- Holds an insulating base with live battery bars at a distance from the earthed mounting plate behind it. Four per cabinet, 1,200 a year.
- Datum: front face of the mounting plate.
- Plate: tapped M6, thread 4.5 mm deep from the datum.
- Base: laminate, 10 mm thick, with 6.6 mm holes. Its nearest edge is 11 mm from the hole's axis.
- Screw: M6 x 40, put in from the front through base and spacer, tightened to 5 N m.
- Live studs stand 15 mm out of the base's rear face and must stay at least 8 mm from the plate. Seen from the front, the nearest live nut's edge is 32 mm from the screw's axis.
- Inside a closed outdoor cabinet, with dew at times.

Two limits set the length. The live studs need 15 + 8 = 23 mm behind the base. The 40 mm screw, less 10 mm of base and 4.5 mm of thread, allows 25.5 mm. At 25 mm the studs keep 10 mm from the plate, and the screw still fills the whole thread.

The spacer can be metal, since the nearest live nut stays 25 mm from its side. Steel doesn't creep under the screw as plastic would. I drill and part it off from 14 mm bright bar and zinc plate it against dew.

The diameter spreads the screw's force on the laminate. 5 N m gives about 5 / (0.2 x 0.006) = 4.2 kN; on the ring between 14 and 6.6 mm, 120 mm², that is 35 MPa. The ring also stays 4 mm inside the base's edge. The 6.6 mm bore matches the base's hole and leaves the screw 0.3 mm all round.

The part in CadQuery (millimetres):

```python
"""Bus spacer."""

import cadquery as cq

BUS_BACK = 25

bore = 6.6
d = 14
length = BUS_BACK

result = cq.Workplane("XY").circle(d / 2).circle(bore / 2).extrude(length)
```
